We need the top half of a small floating drone's hull. Origin: craft centre on the ground; y to the tail, z up, mm.

- Lower hull: a tray with its rim at z = 84.7 and walls leaning in 3° downward. At the rim its pods have radius 26.9 about (±198, ±198), its arms are 30.9 wide, its waist 152.9, and on the centre line it runs from y = -226.4 to 126.4.
- Motors: on the pod axes, seats at z = 100 in one plane, an 8 mm hole on the axis as in the frame below, four M3 on a 25 circle, 45° off the line to a 9 mm lead grommet at (±188.5, ±168.7).
- Canopy: seals on a flat deck at z = 100; its skirt ends at z = 88.5. Thirteen 5 mm nut barrels: (0, -214), (±43.4, -141), (±64, -87), (±65, -34/20/74), (±26, 95).
- Lead cups, 12 mm: (±46, ±10), (44, -86). Duct, 18 mm: (-8.5, 76).

A bonded frame beneath takes each motor's 23 N. Sun and salt water. 300 a year.

The part is large, thin and open below, and only 300 are needed, so I form it from 2 mm ASA sheet, which stands sun. Draping over a raised tool makes the inside true and leaves the deck thickest. The router then faces the gasket land and the four motor seats into one plane at z = 100, so neither depends on the formed thickness, which averages 1.5 mm.

The outer band runs from z = 70 to 87 and laps over the lower tray. Walls drafted 3° release from the tool and stand 0.3 mm off the tray at the height of its rim, widening downward for adhesive. But the 1.5 mm radius inside the band's top corner starts just below the rim and leaves it only 0.15 mm. The rim's outer edge must be chamfered by 0.5 mm, which gives the 0.3 mm back. Thirty-seven rivet holes of 4.2 mm take 3.2 mm rivets, which absorbs scatter between two formed parts.

At z = 87 the wall steps in to the raised deck. The ledge lies 1.5 mm below the canopy's skirt. Edges have radii of 3 and 4 mm. The deck's holes are drilled in a jig, as their positions must suit canopy, motors and leads together.

The model, in CadQuery:

```python
"""Upper shell."""

import math
import cadquery as cq

MOTOR_XY = 198  # 396 between neighbours, 560 across
POD_R = 29.5
WAIST_X, TAIL_Y = 79, 109
STERN, STERN_ROOT_X, STERN_R = (36, 129), 62, 18  # the middle of the tail
ARM_ANGLE, ARM_W, ARM_Y0 = 42, 36, -3  # the arm's middle line crosses x = 0 at ARM_Y0
ELBOW_X, ELBOW_ANGLE = 203, 66
NOSE_ANGLE, NOSE_R = 21.5, 34
CHEEK_R, WAIST_R, ELBOW_R, TAIL_R, NECK_R = 24, 30, 20, 60, 12
WALL = 1.5
BAND_Z, LEDGE_Z, DECK_Z = 70, 87, 100
CEILING_Z = DECK_Z - WALL
LEDGE_W, DRAFT = 5.5, 3
EDGE_R = 4
BAND_R = 3
ROOT_R = 1
RIVET_Z = 77
RIVET_D = 3.2
RIVET_HEAD = 6.6
RIVET_FLOAT = RIVET_D + 1
ARM_RIVETS = [(87, 47), (129, 87), (171, 125), (208, 165), (209, 225), (166, 173), (127, 136), (79, 110)]
BODY_RIVETS = [(48, -171), (22, STERN[1])]
SCREW_X, SCREW_Y0, SCREW_PITCH = 65, -34, 54
CANOPY_SCREWS = [(0, -214)] + [(s * x, y) for x, y in [(43.4, -141), (64, -87), *[(SCREW_X, SCREW_Y0 + k * SCREW_PITCH) for k in range(3)], (26, 95)] for s in (1, -1)]
NUT_D = 5
RISER_AT = (-8.5, 76)
RISER_D = 18
RISER_GAP = 0.2
GROMMET_HOLE = 9
CUP_D = 12
ESC_CUP, AUX_CUP = (46, 10), (44, -86)
PHASE_U, PHASE_V = 255, 1.5  # the grommet beside each motor, along and across its arm
ROTORS = {"front right": (-1, -1, 1, -36), "rear right": (-1, 1, -1, -37), "rear left": (1, 1, 1, -70), "front left": (1, -1, -1, 49)}  # side in x and y, sense, blade angle
MOTOR_PCD = 25
DISC_BORE = 8
CLEAR_M3 = 3.4
PRINT_PLAY = 0.3
CORNERS = [rotor[:2] for rotor in ROTORS.values()]
CUPS = [*[(sx * ESC_CUP[0], sy * ESC_CUP[1]) for sx, sy in CORNERS], AUX_CUP]


def tan(angle):
    return math.tan(math.radians(angle))


def polar(r, angle, at=(0, 0)):
    return at[0] + r * math.cos(math.radians(angle)), at[1] + r * math.sin(math.radians(angle))


def heading(a, b):
    return math.degrees(math.atan2(b[1] - a[1], b[0] - a[0]))


def on_arm(u, v=0, sx=1, sy=1):
    """The point u along an arm and v across it, toward the nose or the tail."""
    x, y = polar(v, ARM_ANGLE + 90, polar(u, ARM_ANGLE, (0, ARM_Y0)))
    return sx * x, sy * y


def motor_holes(sx, sy):
    axis = (sx * MOTOR_XY, sy * MOTOR_XY)
    turn = heading(axis, on_arm(PHASE_U, PHASE_V, sx, sy))
    return [polar(MOTOR_PCD / 2, turn + 45 + 90 * k, axis) for k in range(4)]


def front(point):
    return point[0], -point[1]


def both_sides(half):
    """A closed outline from its +x half, given from the nose to the tail."""
    return [*half, *[(-x, y) for x, y in reversed(half) if x], half[0]]


def near(vertices, point):
    return [v for v in vertices if math.dist((abs(v.X), v.Y), point) < 0.01]


def inset(face, by):
    return cq.Face.makeFromWires(face.outerWire().offset2D(-by)[0]) if by else face


def hull_plan():
    """The outline of the band: nose, four arms that meet their pods off centre, waist and tail."""
    def edge(x, side):
        return x, ARM_Y0 + x * tan(ARM_ANGLE) + side * ARM_W / 2 / math.cos(math.radians(ARM_ANGLE))

    root, elbow, cheek, neck = edge(WAIST_X, -1), edge(ELBOW_X, -1), edge(WAIST_X - 1.5, 1), edge(MOTOR_XY - 5, 1)
    tip, tail = polar(35, ELBOW_ANGLE, elbow), ((TAIL_Y - edge(0, 1)[1]) / tan(ARM_ANGLE), TAIL_Y)
    nose, quarter = (0, -cheek[1] - cheek[0] / tan(NOSE_ANGLE)), (STERN_ROOT_X, TAIL_Y)
    face = (
        cq.Sketch()
        .polygon(both_sides([nose, *map(front, (cheek, neck, tip, elbow, root)), root, elbow, tip, neck, tail, quarter, STERN]))
        .rarray(2 * MOTOR_XY, 2 * MOTOR_XY, 2, 2)
        .circle(POD_R)
        .reset()
        .clean()
        .faces()
        .val()
    )
    necks = [v for v in face.Vertices() if abs(math.dist((abs(v.X), abs(v.Y)), (MOTOR_XY, MOTOR_XY)) - POD_R) < 0.01 and abs(v.Y) < MOTOR_XY - 5]
    face = face.fillet2D(NECK_R, necks)
    for corner, r in ((nose, NOSE_R), (front(cheek), CHEEK_R), (root, WAIST_R), (front(root), WAIST_R), (elbow, ELBOW_R), (front(elbow), ELBOW_R),
                      (tail, TAIL_R), (quarter, STERN_R), (STERN, STERN_R)):
        face = face.fillet2D(r, near(face.Vertices(), corner))
    return face


def closest(rim, point):
    """The point of a smooth rim of lines and arcs closest to a point, and the rim's direction there."""
    spot = cq.Vertex.makeVertex(*point.toTuple())
    edge = min(rim.Edges(), key=lambda e: e.distance(spot))
    if edge.geomType() == "CIRCLE":
        centre = edge.arcCenter()
        ray = (point - centre).normalized()
        return centre + ray * edge.radius(), ray.cross(cq.Vector(0, 0, 1))
    start, along = edge.startPoint(), edge.tangentAt(0)
    return start + along * (point - start).dot(along), along


def rivet_seats():
    """For each rivet, the plane under its head; z points out of the band."""
    spots = [(0, -2 * MOTOR_XY), *[(s * x, y) for x, y in BODY_RIVETS for s in (1, -1)], *[(sx * x, sy * y) for sx, sy in CORNERS for x, y in ARM_RIVETS]]
    band, seats = inset(hull_plan(), (RIVET_Z - BAND_Z) * tan(DRAFT)), []
    rim = band.outerWire()
    for spot in spots:
        at, along = closest(rim, cq.Vector(*spot, 0))
        out = along.cross(cq.Vector(0, 0, 1))
        if band.distance(cq.Vertex.makeVertex(*(at + out).toTuple())) < 0.001:
            out = out * -1
        hollow = max(0, *((closest(rim, at + along * (s * RIVET_HEAD / 2))[0] - at).dot(out) for s in (1, -1)))
        seats.append(cq.Plane(at + out * hollow + cq.Vector(0, 0, RIVET_Z), along, out + cq.Vector(0, 0, tan(DRAFT))))
    return seats


def mound(plan, z_plan, z0, z1, draft, radius):
    """A drafted block from z0 to its rounded end at z1, which has the outline plan at height z_plan."""
    base = inset(plan, (z0 - z_plan) * tan(draft)).translate(cq.Vector(0, 0, z0))
    return cq.Workplane().add(base).extrude(z1 - z0, taper=draft).faces(">Z").edges().fillet(radius)


def roots(body, z):
    """The edges along which walls rise from the flat at height z."""
    flats = [f for f in body.faces("|Z").vals() if abs(f.Center().z - z) < 0.001]
    return [e for f in flats for wire in f.innerWires() for e in wire.Edges()]


def upper_form(w, foot=BAND_Z):
    """The upper shell as a solid, w inside its outer face."""
    plan = hull_plan()
    band = mound(inset(plan, w), BAND_Z, foot, LEDGE_Z - w, DRAFT, BAND_R - w)
    deck = mound(inset(plan, LEDGE_W + w), LEDGE_Z, RIVET_Z, DECK_Z - w, DRAFT, EDGE_R - w)
    body = band.union(deck)
    return body.newObject(roots(body, LEDGE_Z - w)).fillet(ROOT_R + w)


def deck_holes():
    """x, y and diameter of each hole in the deck."""
    holes = [*[(*at, NUT_D + 0.1) for at in CANOPY_SCREWS], *[(*at, CUP_D + PRINT_PLAY) for at in CUPS], (*RISER_AT, RISER_D + 2 * RISER_GAP)]
    for sx, sy in CORNERS:
        holes += [(sx * MOTOR_XY, sy * MOTOR_XY, DISC_BORE), (*on_arm(PHASE_U, PHASE_V, sx, sy), GROMMET_HOLE), *[(*at, CLEAR_M3) for at in motor_holes(sx, sy)]]
    return holes


drills = cq.Workplane("XY", origin=(0, 0, CEILING_Z - 1))
for x, y, d in deck_holes():
    drills = drills.moveTo(x, y).circle(d / 2)
drills = drills.extrude(WALL + 1)

rivets = cq.Workplane().add([cq.Workplane(seat).cylinder(8, RIVET_FLOAT / 2).val() for seat in rivet_seats()])

result = upper_form(0).cut(upper_form(WALL, BAND_Z - 1)).cut(drills).cut(rivets)
```
